This console floor of a benchtop sputter coater joins two side rails, carries the vacuum chamber on four posts and holds the electrics. 150 a year.

Datum (mm): x rearward from the covers' front edge, y left, z up from half height.

- Rails: faces y ±211, M4 at x 40/175/310, z ±25.5.
- Posts, M5, on z −77.5: x 25.5/252.5, y 35/145. A seizing pump rotor's 260 N m about y loads each by 0.57 kN.
- Rear panel: x 348, M3 at y 0/±170, z −65.
- Supply, M4: x 127.5/277.5, y −170/−120.
- High-voltage module, M4: x 152.5/292.5, y −65/5.
- Manifold, M4: (184.5, 165.5), (200.5, 182.5).
- Relay, M4: x 265.7/313.3, y 75.
- Boards, M3: x 19/84, y −195/−145/−95; x 17.5/67.5/117.5, y −77/13.
- Three M4 earth points; 15 tie points for bundles up to 6.4.
- Bottom cover: inner face z −86.
- Dry room, 15 to 25 °C.

Posts, units and rear panel all need a seat between two rails, so one folded sheet takes them: 2 mm galvanised steel, laser-cut and bent. The zinc needs no paint, so the earth studs sit in bare metal.

- The side walls are 113.5 mm high and reach both rows of rail threads.
- When the rotor seizes, each post pushes or pulls with 260/0.227/2 = 573 N. A 22 mm flange across the front stiffens the floor beside the front posts. A rear flange of the same height takes the panel.
- The walls stop 2 mm short of the flanges' bends, so that no fold runs into another.
- The floor's underside lies 6.5 mm above the cover, which leaves room for the posts' M5 heads, 5 mm high.
- Holes of 4.2 and 5.4 mm take pressed-in standoffs and nuts, so boards and relay are screwed down from above.
- Each tie point is a pair of slots with an 8 mm bridge between. That is wider than the thickest bundle, which so lies clear of the cut edges.

CAD program (CadQuery, mm):

```python
"""Chassis, drawn from the brief's datum.

The tables of posts, units, boards, earth points and tie points are counted from the chamber's axis, which stands at x 117.5, y 90.
FLOOR_Z is counted from the bench, at z -97.5.
"""

import math
import cadquery as cq

BOTH = (1, -1)
CLEAR = {3: 3.4, 4: 4.5, 5: 5.5, 8: 8.5}

CASE_W, CASE_D, CASE_H = 450, 350, 175
CASE_X, CASE_Y = -117.5, -90
FOOT_H = 10
CASE_Z = FOOT_H + CASE_H / 2
TRIM_Y = CASE_W / 2 + 1
RAIL_D = 15
RAIL_PORT_Z = 25.5
RAIL_SCREW_X = (40, 175, 310)
REAR_T = 2
RAIL_L = CASE_D - REAR_T
CHASSIS_T, CHASSIS_Y, FLOOR_Z = 2, TRIM_Y - RAIL_D, 20
RAIL_SCREWS = [(x, j * RAIL_PORT_Z) for x in RAIL_SCREW_X for j in BOTH]
REAR_SCREWS = [(y, -65) for y in (-170, 0, 170)]
SUPPLY = (85, -235)
HV_MODULE = (105, -120)
HV_SCREWS = [(i * 140 / 2, j * 70 / 2) for i in BOTH for j in BOTH]
RELAY = (172, -15)
RELAY_SCREWS = [(i * 23.8, 0) for i in BOTH]
BOARD_EDGE = 5
CONTROL_BOARD, CONTROL_SIZE = (-66, -235), (75, 110)
POWER_BOARD, POWER_SIZE = (-50, -122), (110, 100)
CONTROL_SCREWS = [(i * (CONTROL_SIZE[0] / 2 - BOARD_EDGE), j * (CONTROL_SIZE[1] / 2 - BOARD_EDGE)) for i in BOTH for j in (-1, 0, 1)]
POWER_SCREWS = [(i * (POWER_SIZE[0] / 2 - BOARD_EDGE), j * (POWER_SIZE[1] / 2 - BOARD_EDGE)) for i in (-1, 0, 1) for j in BOTH]
MANIFOLD = (75, 84)
VALVE_PITCH = 17
MANIFOLD_SCREWS = [(i * 8, i * VALVE_PITCH / 2) for i in BOTH]
DECK_POSTS = [(x, j * 55) for x in (-92, 135) for j in BOTH]
CHASSIS_STUDS = [(205, -100), (-98, 5), (150, 30)]
BRIDGE_W, BRIDGE_SLOT = 8, (7, 3)  # wider than any bundle on it, which so lies clear of the cut edges
MAINS_X = 213
LOADS_Y = -20
VALVE_TRUNK_X = -72
VALVE_TRUNK_Y = 88
BRIDGES = {
    "aisle 1": (MAINS_X, -125, 90), "aisle 2": (MAINS_X, -62, 90), "link": (202, -165, 90),
    "loads 1": (-40, -46, 90), "loads 2": (-18, LOADS_Y, 0), "loads 3": (36, LOADS_Y, 0), "loads 4": (72, LOADS_Y, 0), "loads 5": (108, LOADS_Y, 0),
    "turbo 1": (68, -42, 0), "gauge 1": (7, 7, 115), "argon bleed": (150, 84, 0),
    "valves 1": (VALVE_TRUNK_X, -35, 90), "valves 2": (VALVE_TRUNK_X, 50, 90), "valves 3": (-40, VALVE_TRUNK_Y, 0), "valves 4": (25, VALVE_TRUNK_Y, 0)}


def shifted(origin, points):
    return [(origin[0] + x, origin[1] + y) for x, y in points]


def angle_section(plane, corner, foot, height, t=CHASSIS_T):
    """The section of a sheet with one bend. The foot runs from the corner to the side of its sign; the inside radius is one thickness."""
    u, v = corner
    s = math.copysign(t, foot)
    return (
        plane.moveTo(u + foot, v)
        .lineTo(u + 2 * s, v)
        .tangentArcPoint((-2 * s, 2 * t))
        .lineTo(u, v + height)
        .lineTo(u + s, v + height)
        .lineTo(u + s, v + 2 * t)
        .tangentArcPoint((s, -t))
        .lineTo(u + foot, v + t)
        .close()
    )


CLINCH_HOLE = {3: 4.2, 4: 5.4}
SUPPLY_HOLES = [[-75.0, -25.0], [-75.0, 25.0], [75.0, -25.0], [75.0, 25.0]]  # threaded holes in the base, x and y
UNIT_SCREWS = shifted(SUPPLY, SUPPLY_HOLES) + shifted(HV_MODULE, HV_SCREWS) + shifted(MANIFOLD, MANIFOLD_SCREWS)
BOARD_SCREWS = shifted(CONTROL_BOARD, CONTROL_SCREWS) + shifted(POWER_BOARD, POWER_SCREWS)

floor = FLOOR_Z - CASE_Z
under = floor - CHASSIS_T

# floor and side walls
chassis = (
    angle_section(cq.Workplane("YZ", origin=(10, 0, 0)), (CHASSIS_Y, under), -CHASSIS_Y, 34 - under)
    .extrude(RAIL_L - 2 * CHASSIS_T - 2 - 10)
    .mirror("XZ", union=True)
)
rear_flange = angle_section(cq.Workplane("XZ"), (RAIL_L, under), -20, 22).extrude(370 / 2, both=True)  # flange for the rear panel
front_flange = angle_section(cq.Workplane("XZ"), (4, under), 20, 22).extrude(410 / 2, both=True)  # stiffens the floor under the deck posts
chassis = chassis.union(rear_flange).union(front_flange)

# screws in the side walls and the rear flange
chassis = chassis.cut(
    cq.Workplane("XZ").pushPoints(RAIL_SCREWS).circle(CLEAR[4] / 2).extrude(CHASSIS_Y + 1, both=True)
)
chassis = chassis.cut(
    cq.Workplane("YZ", origin=(RAIL_L, 0, 0)).pushPoints(REAR_SCREWS).circle(CLINCH_HOLE[3] / 2).extrude(-CHASSIS_T)
)

# holes in the floor
floor_plane = cq.Workplane("XY", origin=(-CASE_X, -CASE_Y, floor))
for points, d in (
    (DECK_POSTS, CLEAR[5]),
    (UNIT_SCREWS, CLEAR[4]),
    (shifted(RELAY, RELAY_SCREWS), CLINCH_HOLE[4]),
    (BOARD_SCREWS, CLINCH_HOLE[3]),
    (CHASSIS_STUDS, 4),
):
    chassis = chassis.cut(floor_plane.pushPoints(points).circle(d / 2).extrude(-CHASSIS_T))

# tie bridges
for x, y, angle in BRIDGES.values():
    slots = (
        floor_plane.transformed(rotate=(0, 0, angle), offset=(x, y, 0))
        .rarray(1, BRIDGE_W + BRIDGE_SLOT[1], 1, 2)
        .slot2D(*BRIDGE_SLOT)
        .extrude(-CHASSIS_T)
    )
    chassis = chassis.cut(slots)

result = chassis
```
